Each end of a ball screw axis has a buffer that catches the carriage. This part holds the buffer at the right distance, round the turning screw.
- Seat: a bore of 32 mm, 4.5 mm deep, with a 0.5 mm lead-in, in a boss of 37 mm. The boss's face stands 6 mm inside the frame's end. Retaining compound holds the tube in the bore.
- Buffer: a polyurethane ring, 36 outside, 25 bore, 16 long. The carriage must first touch it 50.5 mm from the frame's end. It gives way by 5 mm, and must stay on without glue.
- The screw is 16 mm thick. At one end a 22 mm bearing must pass through this part during assembly.
- Blow: 9 kN along the axis.
- 3,000 a year.

The distances fix the body's length: 50.5 - 6 - 16 = 28.5 mm. The part is round throughout, so it is turned, in 6061-T6.

The 23 mm bore lets the bearing through. A spigot of 31.9 mm centres the tube in its seat. It is 4 mm long, half a millimetre short of the bottom, so the 36 mm shoulder takes the blow. That shoulder bears from 33 to 36 mm, 163 mm², which makes 55 MPa at 9 kN.

The buffer is stretched over a barbed nose. The barb is 26.2 mm, 1.2 mm more than the buffer's bore, with a ramp down to 24.6 mm to start it. Behind the barb a 25.4 mm neck keeps a light grip. The nose is only 5 mm long, so with the buffer squeezed from 16 to 11 mm the carriage still stays 6 mm away from metal.

CAD program (build123d, mm):

```python
"""Stop tube. z = 0 is its shoulder, on the boss's face 6 mm inside the frame's end; z points to the carriage."""

from build123d import *

LEAD_IN = 0.5
OVERRUN = 8  # left between the carriage's end cap and the hood over the frame's end when the carriage meets a buffer
BOSS_H = 6
STOP_SEAT_D = 32
STOP_BORE, STOP_SPIGOT, STOP_PLAY = 23, 4, 0.1  # the bore passes over the floating bearing
NOSE_D, NOSE_L, NOSE_NECK, BARB_D, BARB_RAMP, BARB_TIP_D = 25.4, 5, 2.5, 26.2, 2, 24.6
BUFFER_D = 36
BUFFER_L = 16
CAP_L = 25
HOOD_L = 17.5
BUFFER_TIP = HOOD_L + OVERRUN + CAP_L
STOP_L = BUFFER_TIP - BUFFER_L - BOSS_H


def half_section(*points):
    """A face through (radius, z) points, to be revolved about z."""
    with BuildSketch(Plane.XZ) as section:
        with BuildLine():
            Polyline(*points, close=True)
        make_face()
    return section.sketch


STOP_SPIGOT_R = (STOP_SEAT_D - STOP_PLAY) / 2
STOP_FOOT = [(STOP_SPIGOT_R - LEAD_IN, -STOP_SPIGOT), (STOP_SPIGOT_R, LEAD_IN - STOP_SPIGOT), (STOP_SPIGOT_R, 0), (BUFFER_D / 2, 0)]
STOP_NOSE = [(BARB_TIP_D / 2, STOP_L + NOSE_L), (BARB_D / 2, STOP_L + NOSE_L - BARB_RAMP), (BARB_D / 2, STOP_L), (BUFFER_D / 2, STOP_L)]

with BuildPart() as tube:
    revolve(half_section((STOP_BORE / 2, -STOP_SPIGOT), *STOP_FOOT, *reversed(STOP_NOSE), (STOP_BORE / 2, STOP_L + NOSE_L)), Axis.Z)
    with BuildSketch(Plane.XY.offset(STOP_L)):
        Circle(BUFFER_D)
        Circle(NOSE_D / 2, mode=Mode.SUBTRACT)
    extrude(amount=NOSE_NECK, mode=Mode.SUBTRACT)

result = tube.part
```
